Inside a robot's elbow, a 50 W motor drives the forearm's roll by a belt. The motor needs a mount that also sets the belt's tension.

Origin on the motor's axis, seen from the pulley's side, u right and v up:
- driven pulley's axis at (8, 59.8);
- two M4 threads in cast ledges, at (26, −21.2) and (−19.5, 29.8);
- milled seats round them: u 12 to 33, v −29.2 to 7.8; and u −24.8 to −6, v 14.8 to 43.8.

The motor stands behind, with a 40 mm square flange 5 mm thick, a 30 mm pilot 2.5 mm high, and four 4.5 mm holes on a 46 mm circle, on the diagonals. It weighs 0.52 kg. The belt pulls with 30 N at peak.

Allow 3 mm of travel for tensioning. Indoors, dry, 1,000 a year.

The two threads lie on one diagonal of the motor, so I give the plate an ear at each and use the other diagonal for the motor's own screws. Two M4 are plenty for 30 N and half a kilogram.

It is 4 mm S235, laser-cut and zinc-plated. Four millimetres gives an M4 thread one diameter of steel, so no nuts are needed behind the motor, and it takes the whole 2.5 mm pilot. The 30 mm hole is bored after cutting, because it sets where the pulley runs; a laser edge is too rough for that.

The slots are 4.5 mm wide and let the plate move 1.5 mm up or down. The belt leaves only about 8° off that line, so nearly all of the travel tightens it. The outline wraps the motor's flange and both ears in straight lines. The ears are rounded at 5 mm about the ends of the slots, so even at the bottom of its travel the plate stays on the milled seats.

CAD program (CadQuery, mm):

```python
"""J4 motor plate. Drawn from the pulley's side, where +x is the robot's left."""

import math
import cadquery as cq

ELBOW_RISE = 40
J4_MOTOR_Y = 8
J4_PLATE_SCREWS = [(-18, -41), (27.5, 10)]


def belt_span(pitch, belt_teeth, driven, driver):
    """The distance between the pulleys at which the belt is taut."""
    r1, r2 = (n * pitch / (2 * math.pi) for n in (driven, driver))
    length = belt_teeth * pitch
    span = length / 2
    for _ in range(8):
        lean = math.asin((r1 - r2) / span)
        span = (length - r1 * (math.pi + 2 * lean) - r2 * (math.pi - 2 * lean)) / (2 * math.cos(lean))
    return span


J4_MOTOR = (J4_MOTOR_Y, ELBOW_RISE - math.sqrt(belt_span(3, 73, 40, 25) ** 2 - J4_MOTOR_Y ** 2))
MOTOR_PILOT = 30
MOTOR_PCD = 46
MOTOR_SCREW = 4
WRIST_PLATE_T = 4
TENSION = 3


def wrap(circles):
    """The outline that runs anticlockwise round circles (u, v, r)."""
    normals = []
    for (u, v, r), (u2, v2, r2) in zip(circles, circles[1:] + circles[:1]):
        du, dv = u2 - u, v2 - v
        normals.append(math.atan2(dv, du) - math.acos((r - r2) / math.hypot(du, dv)))
    sketch = cq.Workplane("XY")
    for k, (u, v, r) in enumerate(circles):
        sweep = (normals[k] - normals[k - 1]) % (2 * math.pi)
        turns = [normals[k - 1] + sweep * f for f in (0, 0.5, 1)]
        start, middle, end = [(u + r * math.cos(a), v + r * math.sin(a)) for a in turns]
        sketch = sketch.lineTo(*start) if k else sketch.moveTo(*start)
        sketch = sketch.threePointArc(middle, end)
    return sketch.close()


low, high = ((J4_MOTOR[0] - y, z - J4_MOTOR[1]) for y, z in J4_PLATE_SCREWS)
outline = wrap([
    (-17, -17, 4),
    (low[0], low[1] - TENSION / 2, 5),
    (low[0], low[1] + TENSION / 2, 5),
    (17, 17, 4),
    (high[0], high[1] + TENSION / 2, 5),
    (high[0], high[1] - TENSION / 2, 5),
])

result = (
    outline.extrude(WRIST_PLATE_T)
    .faces(">Z").workplane(origin=(0, 0, 0))
    # The pilot bore and the threads for the motor's flange
    .hole(MOTOR_PILOT)
    .polarArray(MOTOR_PCD / 2, 45, 360, 2)
    .hole(MOTOR_SCREW)
    # Tension slots
    .pushPoints([low, high])
    .slot2D(TENSION + 4.5, 4.5, 90)
    .cutThruAll()
)
```
